A folding drone arm turns on two short coaxial pivots, one above and one below its middle plane, because the arm's cables pass between them. Measured from that plane, the fixed lug lies from 13.5 to 19 mm and the moving lug from 7 to 12.25 mm, both with 8 mm holes, and nothing may reach nearer than 7 mm. A locking sleeve of 52 mm bore, its axis 7 mm from the pivot's, slides over everything and must be free to pull the arm's flange home across a gap of 0.05 ± 0.1 mm, so the pivot must not carry that pull. Unlocked, the arm weighs on the pair with up to 15 N m, about 780 N a pivot; 3,600 are needed a year, for use in dust and spray.

The pivot must guide the arm while it folds and let go of it once it is locked. So it has two diameters. In the fixed lug it is 8.04 mm, a press fit. In the moving lug it is 7.7 mm, which leaves 0.15 mm all round: as much as the largest gap the sleeve has to close.

I turn it from 420 stainless bar, then harden and grind it, since grit will get into the joint and the lugs are softer. A 4 mm hole runs through it. The remaining 34 mm² carries 780 N at 23 MPa of shear.

An 11 mm head, 1.2 mm thick, sets the depth. Its far corner lies 24 mm from the sleeve's axis, inside the 26 mm radius. The inner end stops at 7 mm, flush with the moving lug, and is chamfered 0.5 mm to enter it.

CAD program (build123d, mm):

```python
"""Hinge pin."""

from build123d import *

PIN_D = 8
PIN_HEAD = (11, 1.2)
FORK_OUT = 19
FORK_IN = 13.5
KNUCKLE_IN = 7
PIN_PLAY = 0.15


def turned(profile, axis=Axis.Z):
    """A solid of revolution through (radius, place along the axis)."""
    across = Vector(0, 1, 0) if axis == Axis.X else Vector(1, 0, 0)
    return Solid.revolve(Face(Wire.make_polygon([across * r + axis.direction * h for r, h in profile])), 360, axis)


def hinge_pin_profile(stock=0):
    run, press, (head, high) = PIN_D / 2 - PIN_PLAY + stock, PIN_D / 2 + 0.02 + stock, PIN_HEAD
    return [(run - 0.5 - stock, KNUCKLE_IN), (run, KNUCKLE_IN + 0.5 + stock), (run, FORK_IN + 0.1), (press, FORK_IN + 0.5), (press, FORK_OUT), (head / 2, FORK_OUT), (head / 2, FORK_OUT + high)]


with BuildPart() as part:
    add(turned([*hinge_pin_profile(), (2, FORK_OUT + PIN_HEAD[1]), (2, KNUCKLE_IN)]))

result = part.part
```
